We need a seat for the tilt bearing in the side of a camera ball. The ball's shell is printed nylon, which can't hold a bearing fit by itself.

Datum: the ball's flat side, depth measured inwards. The bearing is a 6804, 32 mm outside and 7 mm wide, flush with the flat side. Its outer ring turns with the ball; its inner ring, 23.8 mm across, stands still on a stub that enters from outside, and nothing on the ball may touch it. A 4 mm cable passes through the middle into the ball.

The shell has a round boss there, 43 mm across and 11 mm deep, and should keep at least 2 mm of nylon round and behind whatever you put in. Load is about 10 N in a hard landing. We build 60 aircraft a year, with one each.

A plain ring, turned in 6061-T6 from thick tube, gives the bearing a true seat and spreads its load into the nylon.

The seat is 32.02 mm across and 7 mm deep, so the outer ring slides in without being squeezed and is fixed with a film of adhesive. A 0.5 mm chamfer starts it straight. Behind the seat a lip 2 mm thick stops the ring. Its bore is 29 mm: that leaves 1.5 mm to bear on the outer ring, clears the inner ring by 2.6 mm all round, and lets the cable through.

Outside, the ring is 37 mm across and 9 mm long. Its wall is then 2.5 mm, and the boss keeps nearly 3 mm of nylon round it and 2 mm behind. The plain cylinder is bonded into the shell, where 10 N over about 1,000 mm² of glue is nothing.

The part in OpenSCAD (millimetres):

```openscad
// Bearing housing.

$fn = 96;

bearing_6804 = [20, 32, 7];
housing_d = 37;
housing_l = 9;
housing_lip_d = 29;
housing_seat_r = (bearing_6804[1] + 0.02) / 2; // H7 seat of a 6804
housing_bore = [
    [housing_seat_r + 0.5, 0],
    [housing_seat_r, -0.5],
    [housing_seat_r, -bearing_6804[2]],
    [housing_lip_d / 2, -bearing_6804[2]],
    [housing_lip_d / 2, -housing_l]
];

module housing() {
    rotate_extrude()
        polygon(concat(housing_bore, [
            [housing_d / 2, -housing_l],
            [housing_d / 2, 0]
        ]));
}

housing();
```
